This rib stands in the drone's wing, 300 mm from the centre plane. It keeps the foam-lined skins apart and ties two joiner sleeves to them. At 3 g its strip of wing lifts about 54 N.

In the wing's chord plane, y runs aft and z up. Room between the foam faces, lower to upper z:
- y −57: −12 to 33
- y −15: −10 to 36
- y 41: −8 to 34
- y 100: −4 to 26
- y 189: 0 to 7

The main spar's web is 3 mm thick and centred at y −58.5. It must stay whole. Carbon caps, 15 x 1.5 mm, lie on it against the foam. The sleeves are 37 mm in diameter at (−15, 12) and 18 mm at (100, 11). A 2 mm rear spar crosses at y 80, slotted over its upper half to take the rib. The leads to two lift rotors and the aileron servo pass through the rib, within y 31 to 51 and z 7 to 22. All but the leads is bonded. One fits either wing; 240 a year.

Flat, light and full of holes: 2 mm aircraft plywood, laser-cut. It bonds well to foam and carbon. It is over 40 mm deep at the main sleeve, and the bonded sleeve fills its largest hole, so 54 N is little for it.

Since the spar's web must stay whole, the rib starts just behind it and butts against it. Its front corners are notched for the caps. At the rear it ends at 91 % of the chord, where the wing is only about 7 mm deep inside.

The sleeve holes are 0.2 mm over size for glue. The main one leaves about 4 mm of plywood below and 6 above, the rear one about 6 on both sides. The rear spar is cut from above, so the rib is cut from below to mid-height, and the two halve together.

Between main sleeve and rear spar the plywood does little, so a 31 mm hole comes out there, and the leads pass through it. It leaves 5 mm to the upper foam face and over 20 mm to the neighbouring cut-outs.

The part in build123d (millimetres):

```python
"""Inner rib, drawn flat: x here is the wing's y (aft), y here is the wing's z (up), from the same origin; the thickness runs along z."""

import math
from bisect import bisect
from build123d import *

GLUE = 0.1  # bond line
FAIRING_ROWS = [  # x, leading edge, trailing edge, half thickness above, below, droop of the trailing edge
    (0, -208, 372, 31.8, 50, -2), (40, -199, 360, 31.4, 50, -2), (75, -180, 318, 30.2, 50, -2), (95, -162, 272, 29, 46, -1),
    (108, -152, 243, 28.2, 38, 0), (118, -147, 229, 27.8, 31, 0), (128, -146, 224, 27.5, 27.5, 0)]
ROOT_X, TIP_X, ROOT_GAP = FAIRING_ROWS[-1][0], 1731, 0.5
WING_ROWS = [(ROOT_X, *FAIRING_ROWS[-1][1:4]), (TIP_X, -23, 198, 16)]  # x, leading edge, trailing edge, half thickness
CAMBER = 0.53
EDGE = 1.2
SKIN = 0.45
CORE_T = {1: 3, -1: 2}
CORE_CHORD = (0.04, 0.95)
JOINERS = [(-15, 12, 35, 31), (100, 11, 16, 14)]  # y, z, outside, bore
JOINER_L = 1200
SLEEVE_WALL = 1
RIB_T = 2
ROOT_RIB_T = 6
SKIN_IN = SKIN + 0.15
RIB_IN, RIB_CHORD = {side: SKIN_IN + t + GLUE for side, t in CORE_T.items()}, 0.91
SPAR_AT, CAP, WEB_T, SPAR_X = 0.21, (15, 1.5), 3, (ROOT_X + ROOT_GAP + ROOT_RIB_T + 2 * GLUE, 1712)  # part of the chord, carbon caps, web, ends
SERVO_X, FRAME_EAR = 1150, 33
STOP_RIB_X = JOINER_L / 2 + 0.8  # clear of the joiners' ends
RIBS_X = (300, STOP_RIB_X - RIB_T, STOP_RIB_X, 915, SERVO_X - FRAME_EAR - GLUE - RIB_T, SERVO_X + FRAME_EAR + GLUE, 1450)  # inner faces
REAR_SPAR_Y, REAR_SPAR_X = 80, (215, RIBS_X[3] - GLUE)
AILERON_X = 930
HINGE_Y = 155.5
AILERON_SPAR_Y = HINGE_Y - 2 - RIB_T / 2
TAIL_EDGE = 0.7


def steps(first, last, count):
    return [first + (last - first) * k / count for k in range(count + 1)]


def between(rows, at):
    """The row at that station, on a fair curve through the given rows."""
    def slope(j, i):
        spans = [(rows[m + 1][0] - rows[m][0], rows[m + 1][i] - rows[m][i]) for m in (j - 1, j) if 0 <= m < len(rows) - 1]
        if spans[0][1] * spans[-1][1] <= 0:
            return 0
        return sum(rise / run ** 2 for run, rise in spans) / sum(1 / run for run, _ in spans)

    k = min(max(bisect([r[0] for r in rows], at) - 1, 0), len(rows) - 2)
    a, b = rows[k], rows[k + 1]
    h = b[0] - a[0]
    t = (at - a[0]) / h
    return [(1 + 2 * t) * (1 - t) ** 2 * a[i] + t * t * (3 - 2 * t) * b[i] + h * t * (1 - t) * ((1 - t) * slope(k, i) - t * slope(k + 1, i)) for i in range(1, len(a))]


def spot(place, x=0, y=0, z=0):
    return (place * Pos(x, y, z)).position


def way(place, x=0, y=0, z=1):
    return spot(place, x, y, z) - spot(place)


def outline(corners, grow=0):
    with BuildSketch() as sketch:
        Polygon(*[c[:2] for c in corners], align=None)
        for x, y, radius in corners:
            if radius:
                fillet(sketch.vertices().sort_by_distance((x, y, 0))[0], radius)
        if grow:
            offset(amount=grow, kind=Kind.INTERSECTION)
    return sketch.face()


def oblong(width, length, radius, x=0, y=0):
    return [(x + i * width / 2, y + j * length / 2, radius) for i, j in ((-1, -1), (1, -1), (1, 1), (-1, 1))]


def foil_point(u, side, lead, trail, half, camber=0, edge=TAIL_EDGE, inset=0, droop=0):
    """A point of a four-digit NACA section: at u of the chord, above (1) or below (-1)."""
    def at(u):
        form = 10 * (0.2969 * u ** 0.5 - 0.126 * u - 0.3516 * u ** 2 + 0.2843 * u ** 3 - 0.1036 * u ** 4)
        mean = 1 - ((u - 0.4) / (0.4 if u < 0.4 else 0.6)) ** 2
        return Vector(lead + u * (trail - lead), half * (side * form + camber * mean) + side * edge * u + droop * u ** 3)

    along = (at(u + 1e-4) - at(u)).normalized() if u else Vector(0, side)
    return at(u) + Vector(along.Y, -along.X) * (side * inset)


def foil(plane, lead, trail, half, lower=None, end=1, inset=0, **shape):
    """The section in a plane whose x runs aft, cut off square at that part of the chord; the inset is one depth, or one for each side."""
    depth = inset if isinstance(inset, dict) else {1: inset, -1: inset}
    spots = [end * (1 - math.cos(math.radians(a))) / (1 - math.cos(math.radians(135))) for a in steps(0, 135, 14)]
    points = [foil_point(u, 1, lead, trail, half, inset=depth[1], **shape) for u in spots[::-1]]
    points += [foil_point(u, -1, lead, trail, lower or half, inset=depth[-1], **shape) for u in spots[1:]]
    points = [plane.from_local_coords(p) for p in points]
    return Wire([Edge.make_spline(points, parameters=list(range(len(points)))), Edge.make_line(points[-1], points[0])])


def wing_point(x, u, side, inset=0):
    p = foil_point(u, side, *between(WING_ROWS, x), CAMBER, EDGE, inset)
    return Vector(x, p.X, p.Y)


def chord_part(rows, x, y):
    lead, trail, _ = between(rows, x)
    return (y - lead) / (trail - lead)


def wing_section(x, inset=0, end=None, plane=None):
    lead, trail, half = between(WING_ROWS, x)
    return foil(plane or Plane.YZ.offset(x), lead, trail, half, end=end or 1 - inset / (trail - lead), camber=CAMBER, edge=EDGE, inset=inset)


SIDES = (1, -1)
SLEEVE_D = [d + 2 * SLEEVE_WALL for _, _, d, _ in JOINERS]


def spar_line(side, depth):
    return [wing_point(x, SPAR_AT, side, depth) for x in SPAR_X]


def spar_at(x, side, depth):
    a, b = spar_line(side, depth)
    return a + (b - a) * ((x - a.X) / (b.X - a.X))


CAP_IN = {side: depth + GLUE for side, depth in RIB_IN.items()}  # depth of a cap's outer face


def cap_place(side):
    a, b = spar_line(side, CAP_IN[side] + CAP[1] / 2)
    x = sum(SPAR_X) / 2
    across = wing_point(x, SPAR_AT + 0.01, side) - wing_point(x, SPAR_AT - 0.01, side)
    return Plane((a + b) / 2, b - a, (b - a).cross(across)).location


def web_middle(x):
    return (spar_at(x, 1, 0).Z + spar_at(x, -1, 0).Z) / 2


def depth_at(x, y, side, inset):
    """The height of the wing's upper or lower face over that point, so deep under it."""
    return wing_point(x, chord_part(WING_ROWS, x, y), side, inset).Z


def rear_spar_middle(x):
    return sum(depth_at(x, REAR_SPAR_Y, side, 0) for side in SIDES) / 2


def rib_sketch(x0, thickness, start, end, lighten=True):
    """A rib's outline on the cores, between two places along y, with its notches for the spars and its holes for sleeves and leads."""
    x1, xm = x0 + thickness, x0 + thickness / 2
    sweep = 0.07 * thickness + 0.3
    with BuildSketch() as sketch:
        add(Face(wing_section(x1, RIB_IN, RIB_CHORD, Plane.XY)))
        add(outline(oblong(end - start, 100, 0, (start + end) / 2)), mode=Mode.INTERSECT)
        for side in SIDES:
            seat, lean = spar_at(x1, side, CAP_IN[side] + CAP[1] + 0.15), way(cap_place(side), 0, 1, 0)
            with Locations(Pos(spar_at(xm, side, CAP_IN[side]).Y, seat.Z) * Rot(0, 0, math.degrees(math.atan2(lean.Z, lean.Y))) * Pos(0, side * 5)):
                Rectangle(CAP[0] + sweep + 0.6, 10, mode=Mode.SUBTRACT)
        with Locations((spar_at(xm, -1, 0).Y, web_middle(x0) - 19.9)):
            Rectangle(WEB_T + sweep, 40, mode=Mode.SUBTRACT)
        if x0 < REAR_SPAR_X[1]:
            with Locations((REAR_SPAR_Y, rear_spar_middle(x0) - 19.9)):
                Rectangle(RIB_T + 0.3, 40, mode=Mode.SUBTRACT)
        if x0 < JOINER_L / 2:
            add(sleeve_holes(), mode=Mode.SUBTRACT)
        for u in ((0.49,) if x0 < RIBS_X[3] else (0.36, 0.5)) * lighten:
            top, bottom = wing_point(x1, u, 1), wing_point(x1, u, -1)
            with Locations((top.Y, (top.Z + bottom.Z) / 2)):
                Circle((top.Z - bottom.Z) / 2 - RIB_IN[1] - 5, mode=Mode.SUBTRACT)
    return sketch.face()


def sleeve_holes():
    return [Pos(y, z) * Face(Wire.make_circle(d / 2 + GLUE)) for (y, z, _, _), d in zip(JOINERS, SLEEVE_D)]


def rib_nose(x):
    """Where a rib that crosses the spar starts: behind the nose tape."""
    return wing_point(x, CORE_CHORD[0], 1, RIB_IN[1]).Y


def make_rib(index):
    """Those beside the joiner start behind the web, which they leave whole"""
    x, x1 = RIBS_X[index], RIBS_X[index] + RIB_T
    behind_web = spar_at(x1, -1, 0).Y + WEB_T / 2 + GLUE
    start = (behind_web, JOINERS[0][0] + 10, behind_web)[index] if index < 3 else rib_nose(x1)
    end = WING_ROWS[0][2] if x < AILERON_X else AILERON_SPAR_Y - RIB_T / 2 - GLUE
    with BuildPart() as part:
        extrude(rib_sketch(x, RIB_T, start, end), RIB_T, dir=(0, 0, 1))
    return part.part


result = [make_rib(i) for i in list(range(len(RIBS_X)))[0:1]][0]
```
